A freezer door turns on this upright shaft, which also anchors the spring and cam that close the door. It stands still while the door moves round it.

Heights are from the upper face of the bracket that holds it.

- Bracket: 5 mm thick, with a 12.2 mm hole that has two flats 9.75 mm apart. A washer with a 6.4 mm hole clamps from below.
- Door bush: 12 mm bore, from 2.5 to 11.5 mm.
- A hardened 5 m6 x 20 dowel crosses the shaft at 26.5 mm and must stay tight; the cam climbs on it.
- Cam bore 12.4 mm; spring 13.2 mm inside.
- The spring's upper seat is a washer with a 6.4 mm hole, at 145.5 mm. It pushes up with as much as 560 N.
- A door thrown against its stop loads the bush with 1.9 kN sideways.
- Close to mopped floors; greased for life.
- Two a freezer, 3,000 a year.

Everything on this shaft shares one axis, so it is turned from 12 mm bar, and most of its 150 mm length keeps the bar's own surface. Stainless 303 cuts freely and resists rust above a wet floor.

Only the lowest 22 mm is turned down, to 11.94 mm, for running play in the bush. Two flats, 9.5 mm apart and 4.5 mm long, key it into the bracket. They end in a shoulder that rests on the bracket's face. Being shorter than the bracket is thick, they let the lower washer pull that shoulder down tight.

The flats are also the weakest section. The 1.9 kN acts 7 mm above them: 13.3 N·m / 127 mm³ = 105 MPa at worst, about half of what 303 yields at.

The cross hole is 4.98 mm, so the dowel presses in with at least 0.02 mm of squeeze. Both ends are tapped M6, 12 mm deep: the lower for the clamp, the upper for the spring's seat.

The model, in CadQuery:

```python
"""Closer shaft. Z = 0 is its lower end, 4.5 mm below the bracket's upper face.

BRACKET_TOP, SHAFT_LOW and CROSS_PIN are heights above the floor.
"""

import cadquery as cq

PIN_D = 12
JOURNAL = 11.94
FLATS = 9.5
BRACKET_TOP = 138.5
SHAFT_LOW, SHAFT_L, CROSS_PIN = 134, 150, 165  # closer

shaft = (
    cq.Workplane("XZ")
    .polyline([
        (0, 0),
        (JOURNAL / 2 - 0.5, 0),
        (JOURNAL / 2, 0.5),
        (JOURNAL / 2, 22),
        (PIN_D / 2, 22),
        (PIN_D / 2, SHAFT_L - 0.5),
        (PIN_D / 2 - 0.5, SHAFT_L),
        (0, SHAFT_L),
    ])
    .close()
    .revolve(360, (0, 0, 0), (0, 1, 0))
)

flats = (
    cq.Workplane("XY")
    .pushPoints([(0, (FLATS + PIN_D) / 2), (0, -(FLATS + PIN_D) / 2)])
    .rect(PIN_D, PIN_D)
    .extrude(BRACKET_TOP - SHAFT_LOW)
)
shaft = shaft.cut(flats)

for end in ("<Z", ">Z"):
    shaft = shaft.faces(end).workplane(origin=(0, 0, 0)).hole(6, 12)  # M6, 12 deep
    shaft = shaft.faces(end).workplane(origin=(0, 0, 0)).hole(5, 16)

cross_hole = (
    cq.Workplane("YZ", origin=(0, 0, CROSS_PIN - SHAFT_LOW))
    .circle(4.98 / 2)
    .extrude(PIN_D, both=True)
)

result = shaft.cut(cross_hole)
```
